Main spring of a below-knee prosthesis, from the toes to the back of the socket. Datum: midpoint between the two heel bolts on the top face, 32 mm above the floor; x aft, z up.

- Toe tip near x -93, z +8.
- Upper end near x 163, z 341, leaning 12.5° back. Its last 84 mm are bonded and wrapped, at most 59 mm wide.
- A heel spring is bolted underneath with two M6 bolts, 30 mm apart. Its nuts' 8.95 mm barrels stand 3 mm up into this part. It bears on the underside to 42 mm aft, then must roll on smoothly.
- Toe load at x -45, leaning 17° aft: 1,330 N for 2 million steps, 4,480 N once.
- The shin should roll 7.6° forward; the foot should yield sideways.
- Fresh water. Mass matters. 400 a year.

High strain at low mass asks for carbon-epoxy prepreg, listed under the thermoset heading bakelite. Four plies in five run lengthwise. It is cured in a heated mould, then trimmed, sawn and reamed.

The load line passes 170 mm from the rear bend, so the ultimate moment is 4,480 × 0.17 = 762 N m. With 48.4 mm of net width and 10.8 mm of thickness, that gives about 810 MPa by plain bending of the unbent blade. But the load closes the bend and lengthens the lever: bent as they then are, the springs carry up to 1,050 MPa, against 1,200, a margin of 14%. Ply drops thin the blade to 7 mm at the bolts and 4.5 at the toes, where the moment is smaller.

A 1.6 mm slot from the toe to the top of the bend lets the halves yield separately. The forefoot is 64 mm wide and the shank 50, which leaves room for resin inside the wrap. The underside is flat for 42 mm, then curves up at 100 mm radius for the heel spring to roll on. Reamed 9 mm holes, 3.5 mm deep, take the nut barrels; 6.6 mm holes pass the bolts.

The part in CadQuery (millimetres):

```python
"""Blade. The origin lies on the floor, 156 mm aft of the brief's datum and 32 mm under it; x aft, z up."""

import math
import cadquery as cq

FAR = 600  # beyond every piece
SEAT = (-156, 32)  # top of the blade at the bolts
SEAT_SLOPE = 3
SEAT_T = 7  # blade thickness at the bolts
BLADE_FORE = [14, (140, 11), 53]
BLADE_AFT = [14, (235, 25), 9, (57, 75), 61, (132, -25.5), 131]
TAPER_FORE = [15, (60, 12), 74]
TAPER_AFT = [42, (100, 12), (296, 13), (67.3, 75.5), 60, (123, -26), 140]  # the heel spring bears on the first straight, and rolls onto the curve behind it
SHANK_W, FOOT_W = 50, 64
WAIST_FROM, WAIST_TO = -35, 42  # the blade narrows between these, measured from the middle of its arch
TOE_L, TOE_R = 52, 19
SLOT_W = 1.6
SAW_D = 63  # the slot ends in the round of the slitting saw
BLADE_SLOT_END = 56  # degrees into the main bend at which the saw's centre stops; its round runs on to the top of the bend
SAW_THROUGH = 9
BOLT_PITCH = 30
BOLT_HOLE = 6.6
NUT_D = 9
NUT_LEAD = 0.3
DOWEL_L, DOWEL_ROOM = 3, 0.5  # the nut's barrel runs on into the blade as a dowel, which keeps the thread off the laminate
DRILL_POINT = 118


def polar(angle, length=1.0):
    return cq.Vector(math.cos(math.radians(angle)), math.sin(math.radians(angle))) * length


def walk(steps, depth, way):
    """Stretches (start, middle, end, slope at the start, turn) from the seat; the course lies depth under it."""
    slope, out = SEAT_SLOPE, []
    here = cq.Vector(*SEAT) + polar(slope - 90, depth)
    for step in steps:
        if isinstance(step, tuple):
            radius, turn = math.copysign(step[0], step[1]), way * step[1]
            centre = here + polar(slope + 90, radius)
            points = [centre + polar(slope + turn * k / 2 - 90, radius) for k in range(3)]
        else:
            turn, points = 0, [here + polar(slope, way * step * k / 2) for k in range(3)]
        out.append((*points, slope, turn))
        here, slope = points[2], slope + turn
    return out


def course(fore, aft, depth=0.0):
    """The stretches from front to rear, with one straight across the seat."""
    front = [(c, b, a, slope + turn, -turn) for a, b, c, slope, turn in walk(fore, depth, -1)][::-1]
    rear = walk(aft, depth, 1)
    a, c = front[-1][0], rear[0][2]
    return [*front[:-1], (a, (a + c) * 0.5, c, SEAT_SLOPE, 0), *rear[1:]]


def band(upper, lower):
    """The side view between two courses."""
    side = cq.Workplane("XZ").moveTo(upper[0][0].x, upper[0][0].y)
    for _, b, c, _, turn in upper:
        side = side.threePointArc(b, c) if turn else side.lineTo(c.x, c.y)
    side = side.lineTo(lower[-1][2].x, lower[-1][2].y)
    for a, b, _, _, turn in reversed(lower):
        side = side.threePointArc(b, a) if turn else side.lineTo(a.x, a.y)
    return side.close()


def tangent(point, slope):
    """The plane that touches a course: x aft along it, z up from it."""
    along, up = polar(slope), polar(slope + 90)
    return cq.Plane(origin=(point.x, 0, point.y), xDir=(along.x, 0, along.y), normal=(up.x, 0, up.y))


def nose(length, width, radius):
    """Half of a rounded end with its tip at the origin: the side's start, the side arc's middle, the joint, the tip arc's middle."""
    big = radius + ((length - radius) ** 2 + (width / 2 - radius) ** 2) / (width - 2 * radius)
    sweep = math.degrees(math.asin((length - radius) / (big - radius)))
    side, tip = cq.Vector(length, width / 2 - big), cq.Vector(radius, 0)
    return [side + polar(90, big), side + polar(90 + sweep / 2, big), side + polar(90 + sweep, big), tip + polar(135 + sweep / 2, radius)]


def plan(plane, half):
    """A sketch symmetric about x from its half outline: points (x, y), or (middle, end) for an arc."""
    view = cq.Workplane(plane).moveTo(half[0].x, half[0].y)
    for step in half[1:]:
        view = view.threePointArc(*step) if isinstance(step, list) else view.lineTo(step.x, step.y)
    return view.mirrorX()


BLADE = course(BLADE_FORE, BLADE_AFT)
TAPER = course(TAPER_FORE, TAPER_AFT, SEAT_T)
TOE, _, _, ARCH, _, MAIN_BEND, _, _, SHANK = BLADE
SEAT_PLANE = tangent(cq.Vector(*SEAT), SEAT_SLOPE)
NUT_PLANE = cq.Plane(  # on the underside of the seat, facing down
    origin=SEAT_PLANE.toWorldCoords((0, 0, -SEAT_T)),
    xDir=SEAT_PLANE.xDir,
    normal=SEAT_PLANE.zDir * -1,
)
TOE_PLANE = tangent(TOE[0], TOE[3])
WAIST_PLANE = tangent(ARCH[1], ARCH[3] + ARCH[4] / 2)
SHANK_PLANE = tangent(SHANK[2], SHANK[3])  # at the shank's cut end: x up along it, z forward
BOLTS = [(0, side * BOLT_PITCH / 2) for side in (-1, 1)]
MAIN_R = BLADE_AFT[3][0]
MAIN_CENTRE = MAIN_BEND[0] + polar(MAIN_BEND[3] + 90, MAIN_R)
BLADE_SAW_END = MAIN_CENTRE + polar(MAIN_BEND[3] + BLADE_SLOT_END - 90, MAIN_R + SAW_D / 2 - SAW_THROUGH)


def toe_outline():
    start, side, joint, tip = nose(TOE_L, FOOT_W, TOE_R)
    return [cq.Vector(FAR, 0), cq.Vector(FAR, start.y), start, [side, joint], [tip, cq.Vector(0, 0)]]


def waist_outline():
    return [
        cq.Vector(-FAR, 0),
        cq.Vector(-FAR, FOOT_W / 2),
        *narrowing(WAIST_FROM, WAIST_TO, FOOT_W, SHANK_W),
        cq.Vector(FAR, SHANK_W / 2),
        cq.Vector(FAR, 0),
    ]


def narrowing(start, end, wide, narrow):
    """Two like arcs that lead from one width to the other."""
    a, c = cq.Vector(start, wide / 2), cq.Vector(end, narrow / 2)
    b, sweep = (a + c) * 0.5, 2 * math.degrees(math.atan2(a.y - c.y, end - start))
    radius = (end - start) / 2 / math.sin(math.radians(sweep))
    bow = polar(90 - sweep / 2, radius) - cq.Vector(0, radius)
    return [a, [a + bow, b], [c - bow, c]]


def longer(steps, by=5):
    return [*steps[:-1], steps[-1] + by]


def blade_slot():
    outline = [
        (-FAR, 0),
        (FAR, 0),
        (FAR, BLADE_SAW_END.y - SAW_D),
        (BLADE_SAW_END.x, BLADE_SAW_END.y),
        (MAIN_CENTRE.x, MAIN_CENTRE.y),
        (-FAR, MAIN_CENTRE.y),
    ]
    saw = cq.Workplane("XZ").moveTo(BLADE_SAW_END.x, BLADE_SAW_END.y).circle(SAW_D / 2).extrude(SLOT_W / 2, both=True)
    return cq.Workplane("XZ").polyline(outline).close().extrude(SLOT_W / 2, both=True).union(saw)


def make_blade():
    beyond_shank = cq.Workplane(SHANK_PLANE).box(FAR, FAR, FAR, centered=(False, True, True))
    return (
        band(course(longer(BLADE_FORE), longer(BLADE_AFT)), TAPER)
        .extrude(FOOT_W / 2, both=True)
        .cut(beyond_shank)
        .intersect(plan(TOE_PLANE, toe_outline()).extrude(FAR, both=True))
        .intersect(plan(WAIST_PLANE, waist_outline()).extrude(FAR, both=True))
        .cut(blade_slot())
        .copyWorkplane(cq.Workplane(NUT_PLANE))
        .pushPoints(BOLTS)
        .cskHole(NUT_D, NUT_D + 2 * NUT_LEAD, 90, depth=DOWEL_L + DOWEL_ROOM)
        .copyWorkplane(cq.Workplane(NUT_PLANE).workplane(offset=-DOWEL_L - DOWEL_ROOM))
        .pushPoints(BOLTS)
        .cskHole(BOLT_HOLE, NUT_D, DRILL_POINT, depth=SEAT_T)
    )


result = make_blade()
```
